This part closes the rear of a servo motor and carries the shaft's rear bearing. Take z = 0 at the frame's end face, positive rearward, y up. The frame's bore is 120 H7 with a 1 mm lead-in; its M5 threads are at (58, 34) and three quarter turns. Outside, the frame is 130 square with faces 85 wide; each corner between them has a channel, its foot cut from (50, 42.5) to (42.5, 50), which must stay open for a mounting bolt and its key. The bearing, 20 x 47 x 14, lies from z -14 to 0 and carries 174 N across. It must float: a wave spring, 46 across and 3.5 long at 175 N, pushes it forward, and it may move 0.8 forward before it is caught. The outer ring mustn't creep when warm.

End turns and leads leave a 73 mm opening forward of z -7, and a rotor ring ends at z -21. Behind, an encoder sits at z 6 on two M3 screws at x ±32, and a cover with an 82.5 mouth takes four M4 on radius 53 at the diagonals. A press ram 28.6 across must reach the inner ring from behind. Sealed to IP65; 12,000 a year.

Ribs, bosses and a deep hub on one plate suit die casting in A380 at this volume. Spigot, bearing seat and rear deck are then turned.

The plate is only 3 to 4 mm thick outside the deck. Eight ribs in front stiffen it, and the hub reaches forward to z -19, inside the end turns and 2 mm short of the rotor's ring. The 47 H7 seat ends at a floor at z 3.5, where the spring bears. One groove takes a retaining ring that leaves the bearing its 0.8 of float; a second, at the bearing's middle, takes an O-ring that grips the outer ring.

The 36 mm bore lets the ram through. An 82 deck, 2 high, centres the cover and seats the encoder. The cover's and encoder's threads are blind and end in bosses, so no water follows a screw inside. The spigot carries an O-ring, which leaves short centring lands on both sides of it.

The part in build123d (millimetres):

```python
"""Rear shield."""

import math
from build123d import *

BASE = (Align.CENTER, Align.CENTER, Align.MIN)
STOCK = 0.5  # left on castings where they are machined
DRAFT, CORE_DRAFT, CAST_R = 1, 3, 0.8
LEAD_IN = 0.5
PILOT_PLAY = 0.04
CLEARANCE = {3: 3.4, 4: 4.5, 5: 5.5}
PITCH = {3: 0.5, 4: 0.7, 5: 0.8, 6: 1}
DRILL_POINT = 140
SIZE = 130
FRAME_AT, FRAME_LENGTH = 15, 145
FACE_WIDTH, CORNER_FOOT, CHANNEL_R = 85, 50, 4  # finned faces, and where the bolt channels between them turn
STATOR_BORE = 120
TIE_SCREW = (58, 34)
POCKETS = 8
RIB_T = 3
SPIGOT_LENGTH, SPIGOT_WALL = 6, 3.5
O_GROOVE_WIDTH = 2
O_GROOVE_DEPTH = 1.2
O_GROOVE_FROM = 2
HUB_WALL = 4
REAR_BEARING, REAR_BEARING_AT = (20, 47, 14, 28.6), 146
REAR_FLOAT, REAR_HUB_AT = 0.8, 141  # the rear bearing floats between a wave spring and a keeper ring; the toleranced lengths move it by 0.5 at most
WAVE_ROOM = 3.5
KEEPER_D, KEEPER_T, KEEPER_GROOVE = 49.5, 1.75, 1.85  # DIN 472, 47
KEEPER_AT = REAR_BEARING_AT - REAR_FLOAT - KEEPER_T
CREEP_RING_AT = REAR_BEARING_AT + REAR_BEARING[2] / 2  # an O-ring in a groove like the keeper's stops the outer ring from creeping in the warm aluminium
SEAT_GROOVES = (KEEPER_AT, CREEP_RING_AT - KEEPER_GROOVE / 2)
SHIELD_AT, SHIELD_T = FRAME_AT + FRAME_LENGTH, 4
DECK_D, DECK_HEIGHT, DECK_BORE = 82, 2, 36  # pilot for the cover and seat of the encoder
LUG_R = 53
COVER_THREAD, COVER_DRILL = 6.5, 8  # blind, so that nothing leaks into the motor
ENCODER_SCREW_R = 32
ENCODER_SCREW_ANGLES = (0, 180)
ENCODER_THREAD, ENCODER_DRILL = 6.5, 8.5


def polar(radius, angle):
    return radius * math.cos(math.radians(angle)), radius * math.sin(math.radians(angle))


def quarters(x, y):
    """A point and its three quarter turns."""
    return [(x, y), (-y, x), (-x, -y), (y, -x)]


DIAGONALS = (45, 135, 225, 315)
REAR_TIES = quarters(*TIE_SCREW)
COVER_SCREWS = [polar(LUG_R, a) for a in DIAGONALS]
ENCODER_SCREWS = [polar(ENCODER_SCREW_R, a) for a in ENCODER_SCREW_ANGLES]


def half_section(points):
    """The (radius, z) outline of a round piece, to be revolved about Z."""
    with BuildSketch(Plane.XZ) as section:
        with BuildLine():
            Polyline(*points, close=True)
        make_face()
    return section.sketch


def drafted(profile, start, end, angle, edge=0):
    """A sketch extruded along Z from start to end, its walls leaning in by the draft angle, its far end rounded by edge."""
    neutral = Plane((0, 0, start), z_dir=(0, 0, end - start))
    with BuildPart() as prisms:
        for face in profile.faces():
            with BuildPart() as prism:
                extrude(Pos(0, 0, start) * face, end - start, dir=(0, 0, 1))
                draft(prism.faces().filter_by(Axis.Z, reverse=True), neutral, angle)
                if edge:
                    fillet(prism.faces().sort_by(Axis.Z, reverse=end > start)[0].edges(), edge)
    return prisms.part


def discs(d, places=((0, 0),)):
    with BuildSketch() as circles:
        with Locations(*places):
            Circle(d / 2)
    return circles.sketch


def point_length(d):
    return d / 2 / math.tan(math.radians(DRILL_POINT / 2))


def tapped_hole(size, thread, drill):
    """A blind tapped hole that goes down from z = 0."""
    core = size - PITCH[size]
    with BuildPart() as hole:
        revolve(half_section([(0, 0), (size / 2, 0), (size / 2, -thread), (core / 2, -thread), (core / 2, -drill), (0, -drill - point_length(core))]), Axis.Z)
    return hole.part


def frame_outline():
    """The square with a channel for a mounting bolt in each corner, shared by the frame and the rear shield."""
    side, face = SIZE / 2, FACE_WIDTH / 2
    corner = [(side, face), (CORNER_FOOT, face), (face, CORNER_FOOT), (face, side)]
    with BuildSketch() as outline:
        Polygon(*[quarters(*p)[k] for k in range(4) for p in corner], align=None)
        fillet([v for v in outline.vertices() if max(abs(v.X), abs(v.Y)) < side - 1], CHANNEL_R)
        fillet([v for v in outline.vertices() if max(abs(v.X), abs(v.Y)) > side - 1], 1)
    return outline.sketch


def spigot_outline(bore, face, way):
    """A shield's spigot from its root on the face to its tip, with the O-ring's groove."""
    r, root = (bore - PILOT_PLAY) / 2, bore / 2 - O_GROOVE_DEPTH
    groove_to = O_GROOVE_FROM + O_GROOVE_WIDTH
    steps = [(r, 0), (r, O_GROOVE_FROM), (root, O_GROOVE_FROM), (root, groove_to), (r, groove_to), (r, SPIGOT_LENGTH - LEAD_IN), (r - LEAD_IN, SPIGOT_LENGTH)]
    return [(radius, face + way * z) for radius, z in steps]


def rear_shield_casting():
    """The shield as it leaves the die, parted at its back; z = 0 is the face that meets the frame."""
    seat, room, bore = REAR_BEARING[1] / 2, STATOR_BORE / 2 - SPIGOT_WALL, DECK_BORE / 2 - STOCK
    hub_end, back = REAR_HUB_AT - SHIELD_AT - STOCK, SHIELD_T + STOCK
    with BuildSketch() as pockets:  # between eight ribs, round the bosses of the cover's and the encoder's screws
        Circle(room)
        Circle(seat + HUB_WALL + 1, mode=Mode.SUBTRACT)
        with PolarLocations(room / 2, POCKETS):
            Rectangle(room + 2, RIB_T, mode=Mode.SUBTRACT)
        with PolarLocations(LUG_R, 4, DIAGONALS[0]):
            Circle(4.5, mode=Mode.SUBTRACT)
        with Locations([Rot(0, 0, a) * Pos(ENCODER_SCREW_R - 3, 0) for a in ENCODER_SCREW_ANGLES]):
            SlotCenterToCenter(6, 7, mode=Mode.SUBTRACT)
        fillet(pockets.vertices(), 1.5)
    with BuildPart() as casting:
        add(drafted(frame_outline(), back, -STOCK, 2 * DRAFT))
        # deck, spigot and bearing hub
        add(drafted(discs(DECK_D + 2 * STOCK), back, back + DECK_HEIGHT, CORE_DRAFT))
        add(drafted(discs(STATOR_BORE + 2 * STOCK), -STOCK, -SPIGOT_LENGTH, 2 * DRAFT))
        add(drafted(pockets.sketch, -SPIGOT_LENGTH, 1, CORE_DRAFT + 1, CAST_R), mode=Mode.SUBTRACT)
        add(drafted(discs(2 * (seat + HUB_WALL + STOCK)), -SPIGOT_LENGTH, hub_end, 2 * DRAFT))
        revolve(half_section([(0, hub_end), (seat - 0.2, hub_end), (seat - 0.9, WAVE_ROOM - STOCK), (bore, WAVE_ROOM - STOCK),
                              (bore - 0.3, back), (bore, back + DECK_HEIGHT), (0, back + DECK_HEIGHT)]), Axis.Z, mode=Mode.SUBTRACT)
    return casting.part


seat, bore, deck = REAR_BEARING[1] / 2, DECK_BORE / 2, DECK_D / 2
hub_end, top = REAR_HUB_AT - SHIELD_AT, SHIELD_T + DECK_HEIGHT
spigot = spigot_outline(STATOR_BORE, 0, -1)
with BuildPart() as shield:
    add(rear_shield_casting())
    revolve(half_section([(SIZE, 0), *spigot, (spigot[-1][0], hub_end), (seat + LEAD_IN, hub_end), (seat, hub_end + LEAD_IN), (seat, WAVE_ROOM), (bore, WAVE_ROOM),
                          (bore, top), (deck - LEAD_IN, top), (deck, top - LEAD_IN), (deck, SHIELD_T), (SIZE, SHIELD_T)]), Axis.Z, mode=Mode.INTERSECT)
    with Locations([(0, 0, at - SHIELD_AT) for at in SEAT_GROOVES]):
        Cylinder(KEEPER_D / 2, KEEPER_GROOVE, align=BASE, mode=Mode.SUBTRACT)
    with Locations(REAR_TIES):
        Hole(CLEARANCE[5] / 2)
    with Locations([(x, y, SHIELD_T) for x, y in COVER_SCREWS]):
        add(tapped_hole(4, COVER_THREAD, COVER_DRILL), mode=Mode.SUBTRACT)
    with Locations([(x, y, top) for x, y in ENCODER_SCREWS]):
        add(tapped_hole(3, ENCODER_THREAD, ENCODER_DRILL), mode=Mode.SUBTRACT)

result = shield.part
```
